A robot's shoulder turns on an upright reducer. This part joins the two and carries the cable tube that hangs down through the reducer. Origin: the reducer's output face, z up, mm.

- Reducer output: Ø62, standing 3 above its fixed housing; eight M4 threads on 46.
- Shoulder: flat seat at z 6 with a Ø64 bore; six M6 threads on 120, screwed from below.
- Cable tube: 20 outside, 19 bore, 74 long, hanging from here.
- Round the tube turn the reducer's hollow input shaft and its pulley: bore 21, down to z -56.5, at up to 2930 rpm.
- Peak torque 82 N m, with a tipping moment of 107 N m.
- Cables run over its upper mouth.
- 400 a year.

Everything here is round and must run true, so the disc is turned from 6061-T6 and drilled.

It is 136 across and 8.5 thick. A recess 2.5 deep fits over the Ø62 output and centres the disc, 0.5 above the fixed housing. On top, a spigot 3 high centres the shoulder in its 64 bore.

The M4 screws are the critical joint. By friction, torque needs 82 / 0.023 / 0.15 / 8 = 3.0 kN each, and tipping adds 2 × 107 / (8 × 0.023) = 1.2 kN. The sum, 4.2 kN, is about 480 MPa in an M4, so I ask for class 12.9.

The tube goes 7 deep into its own seat against a small shoulder and is held by retaining compound. The seat is 0.06 wider than the tube, and that play alone would let it lean by 0.06 × 56.5 / 7 = 0.5 at the pulley's end, which is its whole gap to the turning bore. So a jig must hold the tube square while the compound cures. Above it the bore is 19, the same as the tube's, with a 1.5 chamfer at the top. The chamfer leaves two blunt edges, which the turning tool is to round by 0.5, so that neither chafes the cables.

The part in CadQuery (millimetres):

```python
"""Output disc."""

import cadquery as cq

LEAD = 0.5  # lead-in of bores and spigots
CLEAR = {4: 4.5, 6: 6.6}

# J1 reducer: height above its seat, and its output
UNIT_ABOVE, UNIT_OUT, UNIT_OUT_PCD, UNIT_OUT_SCREWS = 19, 62, 46, 8
NOSE_OUT = 3
BASE_HIGH = 185
J1_SEAT = 161
DISC, DISC_PCD, DISC_SPIGOT = 136, 120, 64  # between the J1 output and the shoulder
J1_SLEEVE = (20, 19)
SLEEVE_IN = 7

J1_OUT = J1_SEAT + UNIT_ABOVE
DISC_SLIP = 0.035
DISC_UNDER, DISC_FACE = LEAD - NOSE_OUT, BASE_HIGH + 1 - J1_OUT
DISC_TOP = DISC_FACE + 3

sleeve = J1_SLEEVE[0] / 2 + 0.03
bore = J1_SLEEVE[1] / 2
recess = UNIT_OUT / 2
rim = DISC / 2
spigot = DISC_SPIGOT / 2 - DISC_SLIP

# half section (radius, level), with its chamfers
DISC_SECTION = [
    (sleeve, SLEEVE_IN),
    (sleeve, LEAD),
    (sleeve + LEAD, 0),
    (recess, 0),
    (recess, DISC_UNDER + LEAD),
    (recess + LEAD, DISC_UNDER),
    (rim - LEAD, DISC_UNDER),
    (rim, DISC_UNDER + LEAD),
    (rim, DISC_FACE - LEAD),
    (rim - LEAD, DISC_FACE),
    (spigot, DISC_FACE),
    (spigot, DISC_TOP - LEAD),
    (spigot - LEAD, DISC_TOP),
    (bore + 1.5, DISC_TOP),
    (bore, DISC_TOP - 1.5),
    (bore, SLEEVE_IN),
]
blank = cq.Workplane("XZ").polyline(DISC_SECTION).close().revolve(360, (0, 0, 0), (0, 1, 0))

# J1 output
output_holes = (
    cq.Workplane("XY", origin=(0, 0, DISC_UNDER - 1))
    .polarArray(UNIT_OUT_PCD / 2, 180 / UNIT_OUT_SCREWS, 360, UNIT_OUT_SCREWS)
    .circle(CLEAR[4] / 2)
    .extrude(DISC_TOP - DISC_UNDER + 2)
)

# shoulder
shoulder_holes = (
    cq.Workplane("XY", origin=(0, 0, DISC_UNDER - 1))
    .polarArray(DISC_PCD / 2, 30, 360, 6)
    .circle(CLEAR[6] / 2)
    .extrude(DISC_TOP - DISC_UNDER + 2)
)

result = blank.cut(output_holes).cut(shoulder_holes)
```
